- This is the rigid housing round a pool cleaner's pulsing rubber valve. Datum: its lower end, z = 0.
- The valve enters from below. Its 42 mm flange stops on the lower end. Four soft ribs, 38.6 mm across on a 35.6 mm root, lie from z = 2 to 13. They must seal, hold against a back surge and come out under a hand push.
- The valve's folds measure 36.8 mm across from z = 42 to 92. At its waist, z = 60 to 84, they spread at least 1.6 mm a side as it shuts.
- At z = 162 the barrel meets the 53 mm shoulder of an ABS neck, whose 46.9 mm plug reaches 8 mm down inside. That joint is never opened.
- The shells hold it in a 42.7 mm seat at z = 18 and in ribs bored 51.8 mm from z = 70 to 162.
- Suction of 0.3 bar inside, pulsing about six times a second, in chlorinated water.
- 40,000 a year.

The seal sets the lower end. A seat of 37.2 mm squeezes the first rib by 0.7 mm a side; the seat's draft leaves 0.6 mm at the fourth. Ahead of it a lip of 35.8 mm, 2 mm long with a lead-in, stands 1.4 mm a side inside the ribs. They snap past it and can be pushed out again.

The valve needs more room higher up, so the bore flares to 45.2 mm at z = 70. That leaves at least 3 mm beside each fold at the waist. At the top it reaches 47.0 mm, which gives the plug a thin gap for solvent cement. ABS is chosen because it cements to the ABS neck.

The wall is 2.4 mm, but thins up the flare to 2.0 mm just under z = 70. There the hoop stress at 0.3 bar is highest, 0.03 × 24.6 / 2.0 = 0.4 MPa, so stiffness and filling govern.

Above the lip the bore only widens, so one long core draws out of the top and the seat has no parting line. The cavity forms the lip's lead-in from below.

The part in OpenSCAD (millimetres):

```openscad
// Chamber barrel. Origin at the inlet, where the valve's ribs seal behind a lip.

$fn = 96;

INLET_S = -4;
STEP_S = 158;
DRAFT = 0.6;
SLOPE = tan(DRAFT);
CHAMBER_WALL = 2.4;
INLET_D = 42;
BARREL_D = 50;
BARREL_TOP_D = 51.8;
// the valve's ribs snap in behind this lip; a hand push from above forces them out again
INLET_LIP_D = 35.8;
INLET_LIP_L = 2;
FLARE_S = 32;
BARREL_S = 66;

flare = FLARE_S - INLET_S;
barrel = BARREL_S - INLET_S;
top = STEP_S - INLET_S;
lip = INLET_LIP_D / 2;

barrel_outside = [
    [INLET_D / 2, 0],
    [INLET_D / 2 + flare * SLOPE, flare],
    [BARREL_D / 2 - 0.4, barrel],
    [BARREL_D / 2, barrel + 0.2],
    [BARREL_TOP_D / 2, top]
];

// from the top down to the inlet
barrel_bore = [
    [BARREL_TOP_D / 2 - CHAMBER_WALL, top],
    [BARREL_D / 2 - CHAMBER_WALL, barrel + 0.2],
    [INLET_D / 2 + flare * SLOPE - CHAMBER_WALL, flare],
    [INLET_D / 2 - CHAMBER_WALL, INLET_LIP_L],
    [lip, INLET_LIP_L],
    [lip, 0.8],
    [lip + 0.6, 0]
];

rotate_extrude()
    polygon(concat(barrel_outside, barrel_bore));
```
